The top shell of a small toy crab closes its hull and carries its face. Datum: hull centre, floor at z = 0, Y rearward, mm.
- Hull rim at z = 21: about 81 wide, y −29.5 to 26.6, wall 1.1.
- Four 1.7 x 5 tapping screws rise from z = 17 at (±10, −21.5) and (±35, 0.3); their seats' tops are at z = 18.3.
- Eyes at (±18.9, −29.7, 25.2): stalks 4.3, then 3.2 thick, 5.9 long. Lamps behind them end at y = −19.6.
- Feeler plugs 1.1 x 1.6 at (±10.2, −29.6, 22.8).
- Infrared window 6.6 x 4.8 at y = 19.3, seated from below at z = 26.2.
- Hold down a battery, 10.5 x 30, lying across at y = −9, z = 22.5, and paddles on posts at (±15, 19.2) that end at z = 19.9.
- Leads reach z = 31. Crown below 45.
- Glossy, toothed like a crab; 100,000 a year.

A glossy shell with this much relief, 100,000 times a year, is an ABS moulding from a polished cavity, parted at the rim.

The wall is 1.2 mm at the crown and grows to 3.8 mm at the sides of the rim. The notches between the teeth reach several millimetres inward as they rise, and a 1.2 mm wall would be cut through. The price is a risk of sink marks near the edge.

A lip 1.1 mm deep drops inside the hull with about 0.2 mm of play and hides the seam. Four bosses come down to z = 18.3, so the screws pull them onto their seats and bite 3.7 mm.

Eye and feeler seats point forward, across the mould's opening, so one slide forms them all. Holes of 2.2 mm lead the lamps' light to the eyes under an unbroken skin. Two ribs with round saddles shut the battery in, and two small keepers end just above the paddle posts, so neither needs a fastener.

CAD program (CadQuery, mm):

```python
"""Carapace."""

import math
import cadquery as cq

SIDES = -1, 1
WALL = 1.2
DRAFT = 0.7
PILOT_D = 1.35
BOSS_D = 3.6
RIM_Z = 21
RIM = [(0, -30.3), (7, -30.1), (13, -29.2), (19, -27.6), (24, -25.2), (29.5, -21.6), (34.7, -16.7), (38.4, -10.5), (40.5, -4), (41.4, 2.3),
       (37.7, 6.5), (31.9, 11.9), (25.6, 17.7), (20.4, 22.5), (15.5, 25.6), (8.5, 27.1), (0, 27.4)]
DOME = [(21, 41.4, -30.3, 27.4, 0), (22.6, 41, -30.1, 27.2, 0), (24.3, 39, -29.2, 26.4, 0.05), (26.3, 35.4, -27.2, 25, 0.15), (28.8, 30.8, -24.2, 22.5, 0.3),
        (31.3, 25.4, -20.4, 18.8, 0.5), (33.5, 19.3, -15.8, 14.1, 0.7), (35.2, 12.8, -10.9, 9, 0.9), (36.2, 6.5, -6, 4.1, 1), (36.5, 1.5, -2.2, 0.2, 1)]
DOME_ROOM = [(21, 37.6, -27.3, 24.4, 0), (22.4, 36.4, -27, 24.2, 0.03), (23.9, 34.8, -26.3, 23.8, 0.1), (25.6, 32.9, -25.2, 23.2, 0.18), (27.9, 29.6, -23.2, 21.3, 0.3),
             (30.2, 24.7, -19.8, 18.1, 0.5), (32.3, 18.9, -15.4, 13.7, 0.7), (34, 12.6, -10.7, 8.8, 0.9), (35, 6.4, -5.9, 4, 1), (35.3, 1.5, -2.2, 0.2, 1)]
LIP_INSET, LIP_H = 2.1, 1.1
FLANK_NOTCHES, FLANK_FIRST, FLANK_LAST = 8, 0.138, 0.272  # shares of the way round the rim
FLANK_NOTCH = [(20.9, 0.7), (21.9, 0.75), (22.3, 2), (29, 5.8)]  # height, how far in it reaches
BROW_NOTCHES, BROW_PITCH = 5, 3.7
BROW_NOTCH = [(20.9, 0.5), (21.9, 0.55), (22.3, 1.4), (29, 3)]
NOTCH_ANGLE = 80
HEM, HEM_X = [(21, 0.4), (22.6, 0.35), (23.4, 0.05), (23.8, -0.6)], 19  # the raised back edge: height, how far it stands out; its half length
FURROWS, FURROW_D = [((3.4, 4.6), (8, -3.4)), ((3.2, 6), (5, 14)), ((-3.6, 5.3), (3.6, 5.3))], 2.4  # the H on the back
EYE_X, EYE_Y, EYE_Z = 18.9, -29.7, 25.2
EYE_NECK_D = 4.2
EYE_PEG_D = 3.2
EYE_NECK_L, EYE_L = 4.2, 5.9  # behind the middle of the bead
LIGHT_HOLE_D, LIGHT_HOLE_DROP, LIGHT_HOLE_L = 2.2, 0.5, 4  # from the eye's seat to its lamp, under the shell's skin
ORBIT_AT, ORBIT_D, ORBIT_SLOPE, ORBIT_TURN = (18.6, -26.5, 25.5), 9.2, 52, 18
ORBIT_DISH_D, ORBIT_DISH_DEPTH = 6.4, 0.9
FEELER_X = 10.2
FEELER_Y = -29.6
FEELER_Z = 22.8
FEELER_PLUG_D = 1.1
FEELER_PLUG_L = 1.6
WINDOW_Y, WINDOW_W, WINDOW_L, WINDOW_SEAT_Z = 19.3, 6.6, 4.8, 26.2
BODY_SCREWS = [(side * x, y) for side in SIDES for x, y in ((10, -21.5), (35, 0.3))]
BODY_BOSS_Z = 18.3
BODY_PILOT_Z = 22.8
PADDLE_POST = (15, 19.2)
BATTERY_D, BATTERY_L, BATTERY_Y, BATTERY_Z = 10.5, 30, -9, 22.5  # two 1/3 AAA cells and a thermistor in a sleeve, with all three leads at one end
SADDLE_X, SADDLE_W, SADDLE_GAP = 7, 9.2, 2.6  # the saddles over the pack, which end at least this far above its axis


def closed(half):
    """A whole outline from its right half."""
    return [*half, *((-x, y) for x, y in reversed(half) if x)]


def handed(points, side):
    """Plan points of the right side, on that side."""
    return [(side * x, y) for x, y in points][::side]


def inset(points, by):
    """An anticlockwise outline moved inward."""
    moved = []
    for a, b, c in zip([points[-1], *points], points, [*points[1:], points[0]]):
        n, m = (cq.Vector(p[1] - q[1], q[0] - p[0], 0).normalized() for p, q in ((a, b), (b, c)))
        way = (n + m) * (by / (1 + n.dot(m)))
        moved.append((b[0] + way.x, b[1] + way.y))
    return moved


def polar(r, angle):
    return r * math.cos(math.radians(angle)), r * math.sin(math.radians(angle))


def loop(points):
    """A smooth closed section through points."""
    edge = cq.Edge.makeSpline([cq.Vector(p) for p in points], periodic=True, parameters=list(range(len(points) + 1)))
    return cq.Wire.assembleEdges([edge])


def contour(points, z):
    return loop([(x, y, z) for x, y in points])


def oval(centre, across, up):
    """An elliptic section from two half axes, with its seam below."""
    return loop([centre + across * s - up * c for c, s in (polar(1, a) for a in range(0, 360, 30))])


def skin(sections, ruled=False):
    return cq.Workplane(obj=cq.Solid.makeLoft(sections, ruled))


def drafted(z0, z1):
    return abs(z1 - z0) * math.tan(math.radians(DRAFT))


def faceted(sections):
    """A flat-sided body through outlines whose edges are parallel."""
    sides = [(a[k - 1], a[k], b[k], b[k - 1]) for a, b in zip(sections, sections[1:]) for k in range(len(a))]
    faces = [cq.Face.makeFromWires(cq.Wire.makePolygon([cq.Vector(p) for p in corners], close=True))
             for corners in (sections[0], *sides, sections[-1])]
    return cq.Workplane(obj=cq.Solid.makeSolid(cq.Shell.makeShell(faces)))


def pad(at, w, l, z0, z1):
    """A rectangular block of w by l at z0 that narrows by the draft toward z1."""
    return faceted([[(at[0] + i * (w / 2 - by), at[1] + j * (l / 2 - by), z) for i, j in ((-1, -1), (1, -1), (1, 1), (-1, 1))]
                    for z, by in ((z0, 0), (z1, drafted(z0, z1)))])


def post(places, d, z0, z1):
    """Round posts or cored holes of diameter d at z0 that narrow by the draft toward z1."""
    cone = cq.Solid.makeCone(d / 2, d / 2 - drafted(z0, z1), abs(z1 - z0), cq.Vector(0, 0, z0), cq.Vector(0, 0, z1 - z0))
    return cq.Workplane().pushPoints(places).eachpoint(lambda loc: cone.moved(loc))


def rod(a, b, d):
    a, b = cq.Vector(a), cq.Vector(b)
    return cq.Solid.makeCylinder(d / 2, (b - a).Length, a, b - a)


def dome_contour(z, half, front, back, roundness):
    points = []
    for x, y in closed(RIM):
        u, v = x / DOME[0][1], (2 * y - DOME[0][2] - DOME[0][3]) / (DOME[0][3] - DOME[0][2])
        k = 1 + roundness * (1 / math.hypot(u, v) - 1)
        points.append((u * k * half, (front + back + v * k * (back - front)) / 2))
    return points


def notch(share, rows):
    """The V-shaped gap between two teeth of the rim."""
    rim = contour(closed(RIM), 0)
    at, along = rim.positionAt(share), rim.tangentAt(share)
    inward, spread = cq.Vector(0, 0, 1).cross(along), math.tan(math.radians(NOTCH_ANGLE / 2))
    return faceted([[at + cq.Vector(0, 0, z) + offset
                     for offset in (inward * reach, *(along * (side * (reach + 0.3) * spread) - inward * 0.3 for side in SIDES))]
                    for z, reach in rows])


def orbit(body, side):
    """The raised, dished socket round an eye."""
    at = cq.Vector(side * ORBIT_AT[0], *ORBIT_AT[1:])
    across = cq.Vector(*polar(1, side * ORBIT_TURN), 0)
    back = cq.Vector(0, 0, 1).cross(across)
    up = back * math.cos(math.radians(ORBIT_SLOPE)) + cq.Vector(0, 0, math.sin(math.radians(ORBIT_SLOPE)))
    out, r = across.cross(up), ORBIT_D / 2
    foot = oval(cq.Vector(at.x, at.y, RIM_Z) + back * 1.6, across * (r + 1.3), back * (r + 0.4))
    socket = skin([foot, oval(at - cq.Vector(0, 0, 0.7), across * r, up * r), oval(at, across * (r - 0.7), up * (r - 0.7))], ruled=True)
    dish = (ORBIT_DISH_D**2 / 4 + ORBIT_DISH_DEPTH**2) / (2 * ORBIT_DISH_DEPTH)
    ball = cq.Workplane(cq.Plane(at + out * (dish - ORBIT_DISH_DEPTH), out, across)).sphere(dish)
    return body.union(socket).cut(ball)


def face_holes(ahead=6):
    """The seats of the eyes and feelers, which a slide forms."""
    holes = []
    for side in SIDES:
        x = side * EYE_X
        holes += [
            rod((x, EYE_Y - ahead, EYE_Z), (x, EYE_Y + EYE_NECK_L, EYE_Z), EYE_NECK_D + 0.1),
            rod((x, EYE_Y, EYE_Z), (x, EYE_Y + EYE_L + 0.15, EYE_Z), EYE_PEG_D + 0.1),
            rod(*((x, EYE_Y + y, EYE_Z - LIGHT_HOLE_DROP) for y in (EYE_L, EYE_L + LIGHT_HOLE_L)), LIGHT_HOLE_D),
            rod((side * FEELER_X, EYE_Y - ahead, FEELER_Z), (side * FEELER_X, FEELER_Y + FEELER_PLUG_L, FEELER_Z), FEELER_PLUG_D + 0.15),
        ]
    return cq.Workplane().newObject(holes)


lip_z, opening = RIM_Z - LIP_H, dome_contour(*DOME_ROOM[0])
top_z = DOME[-1][0]

battery_room = rod((-BATTERY_L / 2, BATTERY_Y, BATTERY_Z), (BATTERY_L / 2, BATTERY_Y, BATTERY_Z), BATTERY_D + 0.1)

room = (
    skin([contour(dome_contour(*row), row[0]) for row in DOME_ROOM])
    .cut(pad((0, WINDOW_Y), WINDOW_W + 2.3, WINDOW_L + 2.3, top_z, WINDOW_SEAT_Z))  # frame of the infrared window
    .cut(post(BODY_SCREWS, BOSS_D + 0.3, top_z, BODY_BOSS_Z))
)
for side in SIDES:  # over the battery
    saddle = pad((side * SADDLE_X, BATTERY_Y), WALL, SADDLE_W, top_z, BATTERY_Z + SADDLE_GAP)
    room = room.cut(saddle.cut(battery_room))
for side in SIDES:  # keepers over the paddles' posts
    room = room.cut(pad((side * PADDLE_POST[0], PADDLE_POST[1] + 3), WALL, 10, top_z, lip_z))

hem = skin([contour(inset(closed(RIM), -out), z) for z, out in HEM]).intersect(
    cq.Workplane(origin=(0, 0, RIM_Z)).box(2 * HEM_X, 2 * RIM[-1][1], top_z - RIM_Z, centered=(True, False, False))
)

carapace = skin([contour(dome_contour(*row), row[0]) for row in DOME])
back = carapace.val()
back_face = carapace.faces("not %PLANE").val()
for ends in [handed(line, side) for line in FURROWS[:2] for side in SIDES] + FURROWS[2:]:
    axis = []
    for x, y in ends:
        plumb = cq.Edge.makeLine(cq.Vector(x, y, 2 * RIM_Z), cq.Vector(x, y, RIM_Z + 1)).intersect(back)
        at = max(plumb.Vertices(), key=lambda v: v.Z).Center()
        axis.append(at + back_face.normalAt(at).normalized() * (FURROW_D / 2 - 0.06))
    carapace = carapace.cut(rod(*axis, FURROW_D))

flank = [FLANK_FIRST + (FLANK_LAST - FLANK_FIRST) * k / (FLANK_NOTCHES - 1) for k in range(FLANK_NOTCHES)]
for side in SIDES:
    for share in flank:
        carapace = carapace.cut(notch(side * share % 1, FLANK_NOTCH))
pitch = BROW_PITCH / contour(closed(RIM), 0).Length()
for k in range(BROW_NOTCHES):
    carapace = carapace.cut(notch((k - BROW_NOTCHES // 2) * pitch % 1, BROW_NOTCH))

carapace = carapace.union(hem)
for side in SIDES:
    carapace = orbit(carapace, side)
carapace = carapace.cut(room)

lip = skin([contour(inset(closed(RIM), LIP_INSET), z) for z in (lip_z, RIM_Z)]).cut(
    skin([contour(opening, z) for z in (lip_z, RIM_Z)])
)
carapace = carapace.union(lip).union(post(BODY_SCREWS, BOSS_D + 0.3 - 2 * drafted(top_z, RIM_Z), RIM_Z, BODY_BOSS_Z))
for side in SIDES:
    carapace = carapace.union(pad((side * PADDLE_POST[0], PADDLE_POST[1]), WALL - 0.4, 3, RIM_Z, lip_z + 0.1))

carapace = (
    carapace
    .cut(post(BODY_SCREWS, PILOT_D, BODY_BOSS_Z, BODY_PILOT_Z))
    .cut(pad((0, WINDOW_Y), WINDOW_W + 0.2, WINDOW_L + 0.2, WINDOW_SEAT_Z, top_z))
    .cut(face_holes())
)

result = carapace
```
